Outer half of a toy robot's right shin. Datum: knee axis, at the leg's seam plane.

Ankle, 64 below: the foot's lug, 6.8 thick and centred on the seam, turns on us by a 5.43 mm bore. A 4 mm pin 16 behind it ends 7 mm either side and may not creep out.

Knee: an 8.4 mm post runs through us and mustn't rattle. The thigh's cheek begins 14.5 outboard. A link hangs 23 behind the axis on the inner half's 2.9 mm peg; the link's outer face is 6.7 inboard, the peg's tip 3.2 inboard.

The inner half's screw tubes, recessed 1 mm, end 3.6 inboard at the ankle, and 6 outboard at 3.5 behind, 28 below. Its 2.5 mm pegs, 3.5 long, stand 14.5 ahead, 11 below and 10 ahead, 46 below.

Links and wires run inside. Lifting by a foot puts 72 N along it. 100,000 a year.

The shell has to be skin, bearing and frame at once. ABS moulding gives all three in one piece. The wall is 1.45 mm, and the rounded calf stiffens it while leaving room for links and wires.

At the ankle a boss, 5.2 mm across at its tip, crosses the seam by 4.6 mm. The lug turns on it with about 0.13 mm of play, and the screw from the inner half runs into the same boss. A shoulder 3.6 mm from the seam leaves the lug 0.2 mm. A rib 7.2 mm out stands 0.2 mm off the end of the foot's pin and keeps it in.

At the top a tongue fits inside the thigh's cheek with 0.25 mm to spare. Its 8.48 mm hole holds the knee post closely. A socket reaches 6.4 mm inboard to take the tip of the link's peg, so that the peg is held at both ends; it stops 0.3 mm short of the link.

One more screw boss and two peg sockets meet the inner half. The bottom is open for the foot's lug, and part of the top for links and leads.

The part in build123d (millimetres):

```python
"""Right shin outer: the left one, mirrored at the end.
The origin is on the floor under the robot's middle; z is up, and ahead is -y.
The finished part has its knee axis at y = 0, z = 106 and its seam plane at x = -48; outboard is -x."""

import math
from functools import cache
from build123d import *

WALL, LIGHT_WALL = 1.7, 1.45  # the lighter one is this shell's; bosses and ribs end half the other under its skin
DRAFT = math.tan(math.radians(1.5))
CORE_DRAFT = math.tan(math.radians(0.7))
PIN_DRAFT = math.tan(math.radians(0.6))
FAR = 400
PILOT_D = 2.05
BOSS_D = 5.2
PILOT_DEPTH = 18.5
PEG_D = 2.6
PEG_GRIP = 2.9
CUT = Mode.SUBTRACT


class Side:
    """One side of a parting plane: a and s lie in the plane, h is the height along the pull."""

    def __init__(self, origin, a, s, h):
        self.origin, self.a, self.s, self.h = (Vector(v) for v in (origin, a, s, h))

    def __call__(self, a, s, h=0):
        return self.origin + self.a * a + self.s * s + self.h * h

    def turned(self):
        """The same side with a and s changed over, for bodies that run across it."""
        return Side(self.origin, self.s, self.a, self.h)


def facing_x(x, way):
    return Side((x, 0, 0), (0, 1, 0), (0, 0, 1), (way, 0, 0))


def toward(p, q, t):
    return tuple(a + (b - a) * t for a, b in zip(p, q))


def arch(a0, a1, h, shape):
    """Poles of a half section from a0 over the height h to a1.
    ("oval", fullness at a0, fullness at a1, place of the crest): 0.55 is an ellipse, 1 nearly square.
    ("box", corner widths at a0 and a1, corner heights, roundness, crown, bow): roundness 0 is a chamfer."""
    if shape[0] == "oval":
        _, k0, k1, crest = shape
        top = a0 + (a1 - a0) * crest
        return [(a0, 0), (a0, h * k0), (top + (a0 - top) * k0, h), (top, h), (top + (a1 - top) * k1, h), (a1, h * k1), (a1, 0)]
    _, c0, c1, h0, h1, k, crown, bow = shape
    fit = min(1, 0.9 * (a1 - a0) / (c0 + c1 + 2 * bow), 0.9 * h / (max(h0, h1) + crown))
    c0, c1, h0, h1, crown, bow = (v * fit for v in (c0, c1, h0, h1, crown, bow))
    eave, halves = h - crown, []
    for a, c, ch, way, other in ((a0, c0, h0, 1, a1 - bow - c1), (a1, c1, h1, -1, a0 + bow + c0)):
        knee = eave - ch
        p, q = (a + way * bow, knee), (a + way * (bow + c), eave)
        side, roof = (a, knee * 2 / 3), (q[0] + (other - q[0]) / 3, eave + crown * 4 / 3)
        rise, fall = min(3 * bow / knee, 0.4 * c / ch), min(4 * crown / abs(other - q[0]), 0.4 * ch / c)
        corner = (p[0] + way * rise * ch * 0.8, q[1] - fall * c * 0.8)
        pair = [toward(p, corner, k), toward(q, corner, k)] if k else [toward(p, q, 1 / 3), toward(p, q, 2 / 3)]
        halves.append([(a, 0), (a, knee / 3), side, p, *pair, q, roof])
    return halves[0] + halves[1][::-1]


def box(corner0, corner1=None, k=0.0, crown=0.0, bow=0.0):
    corner1 = corner1 or corner0
    return ("box", corner0[0], corner1[0], corner0[1], corner1[1], k, crown, bow)


def lessened(shape, a0, a1, h):
    """The section's corners on a body that is smaller by a0 and a1 at its sides and by h in height."""
    if shape[0] == "oval":
        return shape
    share = 0.5 + 0.6 * shape[5]
    return ("box", *(max(c - by * share, c / 4) for c, by in zip(shape[1:5], (a0, a1, h, h))), *shape[5:])


def body(side, rows, wall=0.0, start=None, end=None, smooth=True):
    """A drafted half body on one side of its parting, lofted along s through rows (s, a0, a1, h, section).
    start, end: (depth, across, down, roundness) rounds or chamfers that end. wall: the same body that much further in;
    it then reaches 1 past the parting, so that a half shell is the one less the other."""
    sink, last = 1.0 * (wall > 0), len(rows) - 1
    lean = lambda k, i: max(abs((rows[j + 1][i] - rows[j][i]) / (rows[j + 1][0] - rows[j][0])) for j in (k - 1, k) if 0 <= j < last)
    thick = lambda k, i: wall * min(math.hypot(1, lean(k, i) * (0.85 if smooth else 1)), 1.7)
    rows = [(r[0] + wall * ((k == 0) - (k == last)), r[1] + thick(k, 1), r[2] - thick(k, 2), r[3] - thick(k, 3) + sink, lessened(r[4], wall, wall, wall)) for k,
            r in enumerate(rows)]
    poles = lambda s, *section: [Vector(a, s, h) for a, h in arch(*section)]
    between = lambda p, q, t: [u + (v - u) * t for u, v in zip(p, q)]
    nets, caps = [poles(*r) for r in rows], {}
    for k, j, how in ((0, 1, start), (last, last - 1, end)):
        if how:
            sides = how[1] if isinstance(how[1], tuple) else (how[1], how[1])
            depth, in0, in1, down = (max(v - wall * (0.5 + 0.6 * how[3]), v / 4) for v in (how[0], *sides, how[2]))
            s, a0, a1, h, shape = rows[k]
            tip, corner = poles(s, a0 + in0, a1 - in1, h - down, lessened(shape, in0, in1, down)), nets[k]
            nets[k] = between(corner, nets[j], depth / abs(nets[j][0].Y - s))
            pair = [between(tip, corner, how[3]), between(nets[k], corner, how[3])] if how[3] else [between(tip, nets[k], t) for t in (1 / 3, 2 / 3)]
            caps[k] = [tip, *pair]
    steps = [b[0].Y - a[0].Y for a, b in zip(nets, nets[1:])]
    rates = [[(v - u) / d for u, v in zip(a, b)] for a, b, d in zip(nets, nets[1:], steps)]
    mean = lambda p, q: Vector(*(2 * u * v / (u + v) if u * v > 1e-12 else 0 for u, v in zip(p, q)))
    slopes = [rates[0], *([mean(p, q) for p, q in zip(a, b)] for a, b in zip(rates, rates[1:])), rates[-1]]
    grid = caps.get(0, []) + [nets[0]]
    for k, d in enumerate(steps):
        out, back = (slopes[k], slopes[k + 1]) if smooth else (rates[k], rates[k])
        grid += [[p + m * (d / 3) for p, m in zip(nets[k], out)], [p - m * (d / 3) for p, m in zip(nets[k + 1], back)], nets[k + 1]]
    grid += caps.get(last, [])[::-1]
    middle, length, tall = (rows[0][0] + rows[-1][0]) / 2, rows[-1][0] - rows[0][0], max(r[3] for r in rows)
    draw = lambda v, centre, size, h, slope: v + (centre - v) * h * min(2 * slope / size, 0.4 / tall)
    grid = [[side(draw(p.X, (n[0].X + n[-1].X) / 2, n[-1].X - n[0].X, p.Z, 1.3 * DRAFT), draw(p.Y, middle, length, p.Z, DRAFT), p.Z - sink) for p in n]
            for n in grid]
    curves = lambda points: [Edge.make_bezier(*points[i:i + 4]) for i in range(0, len(points) - 1, 3)]
    faces = [Face.make_bezier_surface([n[j:j + 4] for n in grid[i:i + 4]]) for i in range(0, len(grid) - 1, 3) for j in range(0, len(grid[0]) - 1, 3)]
    chords = [Edge.make_line(n[0], n[-1]) for n in (grid[0], grid[-1])]
    faces += [Face(Wire([*curves(n), chord])) for n, chord in zip((grid[0], grid[-1]), chords)]
    faces.append(Face(Wire([*curves([n[0] for n in grid]), chords[1], *curves([n[-1] for n in grid]), chords[0]])))
    return Solid(Shell(faces))


def rect(a0, a1, s0, s1, r=0):
    return [(a0, s0, r), (a1, s0, r), (a1, s1, r), (a0, s1, r)]


def contour(side, outline, h, inset=0.0):
    """The closed wire through corners (a, s) or (a, s, radius) at the height h, drawn in by inset."""
    points = [complex(*p[:2]) for p in outline]
    sense = math.copysign(1, sum((p.conjugate() * q).imag for p, q in zip(points, points[1:] + points[:1])))
    at, corners = lambda p: side(p.real, p.imag, h), []
    for k, p in enumerate(points):
        u, v = ((b - a) / abs(b - a) for a, b in ((points[k - 1], p), (p, points[(k + 1) % len(points)])))
        turn = math.atan2((v / u).imag, (v / u).real)
        tip = p + (u + v) / abs(u + v) * 1j * sense * inset / math.cos(turn / 2)
        r = outline[k][2] if len(outline[k]) > 2 else 0
        r = r and max(r - inset * math.copysign(1, turn * sense), 0.2)
        back = r * abs(math.tan(turn / 2))
        corners.append((tip, u, v, back, math.tan(abs(turn) / 4)))
    room = [0.96 * abs(q[0] - p[0]) / (p[3] + q[3] + 1e-9) for p, q in zip(corners, corners[1:] + corners[:1])]
    backs = [c[3] * min(1, room[k], room[k - 1]) for k, c in enumerate(corners)]
    corners = [(tip - u * b, tip + (v - u) / abs(v - u) * b * sag if b else None, tip + v * b) for (tip, u, v, _, sag), b in zip(corners, backs)]
    edges = []
    for (p, mid, q), (following, _, _) in zip(corners, corners[1:] + corners[:1]):
        if mid is not None:
            edges.append(Edge.make_three_point_arc(at(p), at(mid), at(q)))
        edges.append(Edge.make_line(at(q), at(following)))
    return Wire(edges)


def pad(side, outline, *levels):
    """An outline lofted straight through levels (h, inset)."""
    return Solid.make_loft([contour(side, outline, h, inset) for h, inset in levels], ruled=True)


def prism(side, outline, h0, h1, taper=DRAFT, inset=0.0):
    """An outline, true to size at h0, extruded with draft to h1."""
    return pad(side, outline, (h0, inset), (h1, inset + abs(h1 - h0) * taper))


def stroke(path, width):
    """The outline of a line of that width along an open path."""
    points = [complex(*p[:2]) for p in path]
    ways = [(q - p) / abs(q - p) for p, q in zip(points, points[1:])]
    normals = [(u + v) * 1j * width / abs(u + v) ** 2 for u, v in zip(ways[:1] + ways, ways + ways[-1:])]
    return [(p.real, p.imag) for p in [p + n for p, n in zip(points, normals)] + [p - n for p, n in zip(points, normals)][::-1]]


def spun(origin, axis, profile, seam=None):
    """A profile of (radius, distance along the axis) revolved; an open one is closed on the axis."""
    plane = Plane(origin, z_dir=axis) if seam is None else Plane(origin, x_dir=seam, z_dir=axis)
    points = profile[:-1] if profile[0] == profile[-1] else [(0, profile[0][1])] * bool(profile[0][0]) + list(profile) + [(0,
            profile[-1][1])] * bool(profile[-1][0])
    return Solid.revolve(Face(Wire.make_polygon([plane.from_local_coords((r, 0, z)) for r, z in points])), 360, Axis(origin, axis))


def rod(side, at, *profile):
    """A round feature along the pull, from (radius, height) pairs."""
    return spun(side(*at[:2]), side.h, profile, side.a * 0.8 + side.s * 0.6)


def cone(side, at, d, h0, h1, taper=CORE_DRAFT):
    """A drafted pin or hole: d across at h0, narrowing toward h1 (widening if the taper is negative)."""
    return rod(side, at, (d / 2, h0), (d / 2 - abs(h1 - h0) * taper, h1))


def below(side, level=0.0):
    return prism(side, rect(-FAR, FAR, -FAR, FAR), level, -FAR, 0)


def within(side, bodies, level=0.0):
    """All that lies under the parting or inside these bodies."""
    return below(side, level).fuse(*bodies)


def rib(side, outline, h0=0.0, h1=45):
    """A rib whose free edge is at h0."""
    return prism(side, outline, h0, h1, -CORE_DRAFT)


def scored(side, outlines, floor, h0=0.2, h1=60):
    """What outlines cover above a body: panel lines and recesses that follow the surface."""
    return [solid for o in outlines for solid in (prism(side, o, h0, h1, -CORE_DRAFT) - floor).solids()]


def shell(form, side, wall=WALL):
    """The first two features of a half shell: its skin, less its room."""
    add(form(side, 0))
    add(form(side, wall), mode=CUT)


def bosses(side, joints, top=45, shoulder=None):
    """Screw bosses; with a shoulder at that height they are pivots, or clamp a lug."""
    out = []
    for j in joints:
        tip, r, bore, floor = -j[2], BOSS_D / 2, PILOT_D / 2, min(PILOT_DEPTH - j[2], top - 1)
        step = [] if shoulder is None else [(r + (shoulder - tip) * PIN_DRAFT, shoulder), (r + 1.2, shoulder)]
        root = (r + 1.2 * bool(step) + (top - tip) * CORE_DRAFT, top)
        out.append(rod(side, j, (bore + 0.3, tip), (r, tip), *step, root, (0, top), (0, floor), (bore - (floor - tip) * PIN_DRAFT, floor), (bore, tip + 0.4),
                       (bore + 0.3, tip)))
    return out


def sockets(side, places, top=45, foot=0.0, d=PEG_D):
    r = d / 2
    return [rod(side, p, (r + 0.3, foot), (r + 1.3, foot), (r + 1.3 + top * CORE_DRAFT, top), (r - top * PIN_DRAFT, top), (r, foot + PEG_GRIP), (r, foot + 0.3),
                (r + 0.3, foot)) for p in places]


def clipped(features, room):
    """Bosses and ribs, ended inside the wall."""
    return [solid for f in features for solid in (f & room).solids()]


KNEE_Z = 106
ANKLE_Z = 42
LEG_X = 48
THIGH_X = 40
LINK_Y, KNEE_LINK_Y = 16, 23  # the links' pins in pelvis and foot, and in the shin
PIN_D = 3
THIGH_IN, THIGH_OUT = facing_x(THIGH_X, -1), facing_x(THIGH_X, 1)
LEG_IN, LEG_OUT = facing_x(LEG_X, -1), facing_x(LEG_X, 1)
KNEE = (0, KNEE_Z)
ANKLE = (0, ANKLE_Z)
THIGH_ROWS = [(95, -15, 15, 18.4, 25), (116, -24.5, 25, 18.5, 25), (128, -27, 28, 20.3, 23.4), (145, -30, 29, 21.5, 18.7), (169.5, -28, 26, 21.5, 12)]
CHEEK = 2.5
KNEE_LINK_X = 38.5
LINK_T = 2.8
ANKLE_PIN_L = 14
AXLE_OUT_D = 8.48
SHIN_ROWS = [(34, -17, 24.5, 20, 18.5), (55, -19.5, 24.5, 20.5, 18.5), (70, -23.5, 26, 22.5, 21), (83, -25.5, 27, 24.5, 22.5), (93, -25.5, 27, 23, 20)]
CALF_ROWS = [(50, -8, 22.5, 19.5, 17.5), (66, -11, 27, 24.2, 22.5), (80, -15, 29, 28, 25.5), (91.5, -14, 28.5, 26, 22.5)]
TONGUE_TOP = 112
SHIN_SCREWS, ANKLE_SCREW, LUG_H = [(3.5, 78, -5)], [(*ANKLE, 4.6)], 3.4
SHIN_PEGS = [(-14.5, 95), (-10, 60)]


def cheek_face(side):
    """How high the inside of the thigh's cheek lies over the thigh's seam."""
    return THIGH_ROWS[0][3 if side is THIGH_IN else 4] - CHEEK


def shin_form(side, wall):
    k = 3 if side is LEG_IN else 4
    shin = body(side, [(*r[:3], r[k], box((13, 12), (13, 11), k=0.55, bow=2)) for r in SHIN_ROWS], wall, start=(3, 3, 2, 0.5), end=(4, 2, 4, 0.5))
    calf = body(side, [(*r[:3], r[k], box((9, 5), (15, 14), k=0.52, crown=1.2, bow=1)) for r in CALF_ROWS], wall, end=(9, (9, 3), 7, 0.5))
    h = LEG_X - THIGH_X + cheek_face(THIGH_IN) - 0.25 if side is LEG_IN else THIGH_X + cheek_face(THIGH_OUT) - LEG_X - 0.25
    section = box((10, 9), (9, 7), k=0.5)
    return [shin, calf, body(side, [(84, -23.5, 27.6, h, section), (100, -23, 30, h, section), (TONGUE_TOP, -22.5, 30, h, section)], wall,
                             end=(2, 2, 1.5, 0.5))]


def shin_notches(side):
    return [prism(side, rect(-12, 27.4, TONGUE_TOP - 3.5, TONGUE_TOP + 3), -1, 19 if side is LEG_IN else 8), prism(side, rect(-13, 21.5, 30, 38), -1, 15)]


def calf_seam(side):
    return scored(side, [stroke([(-9, 87), (-13.5, 80), (-12.5, 69), (-8.5, 57), (-8, 50)], 0.6)], shin_form(side, 0.45)[:2], 10)


def ankle_keeper(side):
    """Keeps the foot link and its pin in place."""
    return rib(side, rect(LINK_Y - 0.7, LINK_Y + 0.7, ANKLE_Z - 3, ANKLE_Z + 8), ANKLE_PIN_L / 2 + 0.2)


@cache
def make_left_shin_outer():
    side, tip = LEG_OUT, KNEE_LINK_X + LINK_T + 0.3 - LEG_X
    r = PIN_D / 2
    socket = rod(side, (KNEE_LINK_Y, KNEE_Z), (r + 0.3, tip), (2.6, tip), (2.92, 20), (r - 0.26, 20), (r, tip + PEG_GRIP), (r, tip + 0.3), (r + 0.3, tip))
    with BuildPart() as half:
        shell(shin_form, side, LIGHT_WALL)
        add([*shin_notches(side), *calf_seam(side)], mode=CUT)
        inside = [*bosses(side, SHIN_SCREWS), *bosses(side, ANKLE_SCREW, shoulder=LUG_H + 0.2), *sockets(side, SHIN_PEGS), socket, ankle_keeper(side)]
        add(clipped(inside, within(side, shin_form(side, WALL / 2))))
        add(cone(side, KNEE, AXLE_OUT_D, 8, 30, 0), mode=CUT)
    return half.part


piece = make_left_shin_outer()

result = piece.mirror(Plane.YZ)
```
